- Purpose: fixes a prosthetic leg to an 18 mm implant stem, and frees it again, by hand.
- Heights are in mm above the floor.
- Core below: male thread M35 × 1.5 from 378 to 386; under it a plain groove of 32.6 mm diameter, 370 to 378.
- A slit collet sits in the core's 8° taper. Pushed down it grips the stem; to release, it must be drawn up. Its head is 25.3 mm across from 389.7 to 392, over a 24.4 mm neck 3 mm high.
- The ring below ends at 370 and must stay free.
- Twist goes through a square elsewhere; here hangs a leg of under 5 kg in the swing, and the stem may bend with up to 252 Nm.
- It must not loosen in walking.
- Skin contact and sweat. Low weight. 20 a year.

One nut can do both jobs if it holds the collet both ways. Screwed down, its ceiling at 392 pushes the collet into the taper. Screwed up, a lip with a 24.6 mm bore catches under the collet's head and draws it out. The collet is slit, so its head closes enough to snap past the lip.

A hanging leg is a light load, so 6061-T6 and 6.5 mm of thread serve; whether bending drives the collet up its taper is to be tested. The ring is turned to 70 mm so that the hand gets a grip, with eighteen shallow flutes.

That diameter would be heavy if solid. A pocket 11.6 mm wide is milled from below, leaving 2.9 mm round the thread and 2.2 mm behind the flutes. It stops short of one thick web, which carries an M5 set screw into the core's groove against loosening; a hex key must free it before the hand can turn the ring. The lower face at 371 clears the ring beneath by 1 mm.

The model, in build123d:

```python
"""Upper ring."""

import math
from build123d import *

def polar(radius, angle, about=(0, 0)):
    return about[0] + radius * math.cos(math.radians(angle)), about[1] + radius * math.sin(math.radians(angle))


def circle_of(radius, count, first=0, about=(0, 0)):
    return [polar(radius, first + k * 360 / count, about) for k in range(count)]


THRUST_BEARING = (35, 52, 4)  # AXK 3552 between two AS washers
CONNECTOR_D = 70
FLUTES = 18
UPPER_FLUTE = (30, 0.8)
UPPER_FLUTE_Z = (374, 393)
CORE_NECK_D = THRUST_BEARING[0]
UPPER_LOCK = (64, 375)
RING_POCKET_R, RING_POCKET_W, RING_POCKET_MARGIN, RING_POCKET_Z = 26.2, 11.6, 23, 390
COLLET_Z = (369, 392)
UPPER_RING = [(35.6, 371, 0.3), (CONNECTOR_D, 371, 1), (CONNECTOR_D, UPPER_FLUTE_Z[1], 1), (60, UPPER_FLUTE_Z[1]), (60, 395), (66, 395), (66, 396.5, 0.5), (19, 396.5, 0.8),
              (19, COLLET_Z[1]), (25.8, COLLET_Z[1]), (25.8, 389.5), (24.6, 389.5), (24.6, 388, 0.3), (35.6, 388), (35.6, 385), (CORE_NECK_D, 385), (CORE_NECK_D, 378.5), (35.6, 378.5)]
UP, DOWN = (Align.CENTER, Align.CENTER, Align.MIN), (Align.CENTER, Align.CENTER, Align.MAX)
CUT = Mode.SUBTRACT


def half_section(corners):
    with BuildSketch(Plane.XZ) as sketch:
        Polygon(*[(c[0] / 2, c[1]) for c in corners], align=None)
        for d, z, size in (c for c in corners if len(c) == 3):
            corner = sketch.vertices().sort_by_distance((d / 2, z, 0))[0]
            chamfer(corner, size) if size > 0 else fillet(corner, -size)
    return sketch.sketch


def round_bar(d, start, end, at=((0, 0),), mode=Mode.ADD):
    with Locations(*[(*p, min(start, end)) for p in at]):
        Cylinder(d / 2, abs(end - start), align=UP, mode=mode)


def holes(d, start, end, at=((0, 0),)):
    round_bar(d, start, end, at, CUT)


def facing(point, way):
    return Plane(origin=point, z_dir=way).location


def arc_slot(radius, width, start, end):
    with BuildSketch() as sketch:
        SlotArc(Edge.make_three_point_arc(*[polar(radius, start + (end - start) % 360 * t) for t in (0, 0.5, 1)]), width)
    return sketch.sketch


def flute_centres(radius, depth):
    return circle_of(CONNECTOR_D / 2 - depth + radius, FLUTES, 4)


def flutes(radius, depth, start, end):
    holes(2 * radius, start, end, flute_centres(radius, depth))


def lock_screw(angle, z, radius):
    return facing((*polar(radius, angle), z), (*polar(1, angle), 0))


def ring_pocket():
    """Runs all round, but for the web that carries the lock screw."""
    return arc_slot(RING_POCKET_R, RING_POCKET_W, UPPER_LOCK[0] + RING_POCKET_MARGIN, UPPER_LOCK[0] - RING_POCKET_MARGIN)


with BuildPart() as part:
    revolve(half_section(UPPER_RING), Axis.Z)
    flutes(*UPPER_FLUTE, *UPPER_FLUTE_Z)
    extrude(ring_pocket(), RING_POCKET_Z, dir=(0, 0, 1), mode=CUT)
    with Locations(lock_screw(*UPPER_LOCK, CONNECTOR_D / 2)):
        Cylinder(2.5, 19, align=DOWN, mode=CUT)

result = part.part
```
